On top of the robot's elbow is a round tower, 86 mm across, with a circuit board on it that needs a lid. The board is 78 mm across and its upper side lies 7.6 mm above the tower's rim. A backup battery stands 16 mm above the board. Three posts with M3 threads rise through the board on a 68 mm circle and end 25.6 mm above the rim. The lid keeps off drips, chips and the odd knock. It must not short anything if it touches the board. Someone takes it off every few years for the battery. Don't stand out beyond the tower, because sleeves and hoses pass there. We need 60 a year.

Sixty plain round lids don't pay for a mould, so this one is turned from black acetal bar. Acetal doesn't conduct, machines cleanly and stands up to coolant.

The outside matches the tower at 86 mm. A 2.5 mm wall leaves an 81 mm bore, so the board has 1.5 mm all round. The inside is 25.6 mm deep: the rim meets the tower as the roof meets the posts, and the battery keeps 2 mm of air.

The roof is 4 mm thick, enough for three M3 button screws to bear on through 3.4 mm holes drilled in a jig. They need only a light turn, as the plastic would creep under more. The top edge has a 2.5 mm chamfer, where a hose might catch.

The model, in OpenSCAD:

```openscad
// Board cap.

$fn = 96;

CLEARANCE = 3.4;  // M3, ISO 273, medium

TOWER = 86;
BOARD_THICKNESS = 1.6;
BOARD_CIRCLE = 68;
BOARD_SPACER = 18;
STAND_OFF = 6;
CAP_ROOM = STAND_OFF + BOARD_THICKNESS + BOARD_SPACER;
WALL = 2.5;
GRIP = 4;
END = CAP_ROOM + GRIP;
EDGE = 2.5;
RIM_EDGE = WALL / 3;  // both corners of the open rim

eps = 0.01;

module section() {
    outer = TOWER / 2;
    inner = outer - WALL;
    polygon([
        [outer - RIM_EDGE, 0],
        [outer, RIM_EDGE],
        [outer, END - EDGE],
        [outer - EDGE, END],
        [0, END],
        [0, CAP_ROOM],
        [inner, CAP_ROOM],
        [inner, RIM_EDGE],
        [inner + RIM_EDGE, 0]
    ]);
}

module screw_holes() {
    for (k = [0:2])
        rotate([0, 0, 90 + 120 * k])
            translate([BOARD_CIRCLE / 2, 0, CAP_ROOM - eps])
                cylinder(d = CLEARANCE, h = GRIP + 2 * eps);
}

difference() {
    rotate_extrude($fn = 360) section();
    screw_holes();
}
```
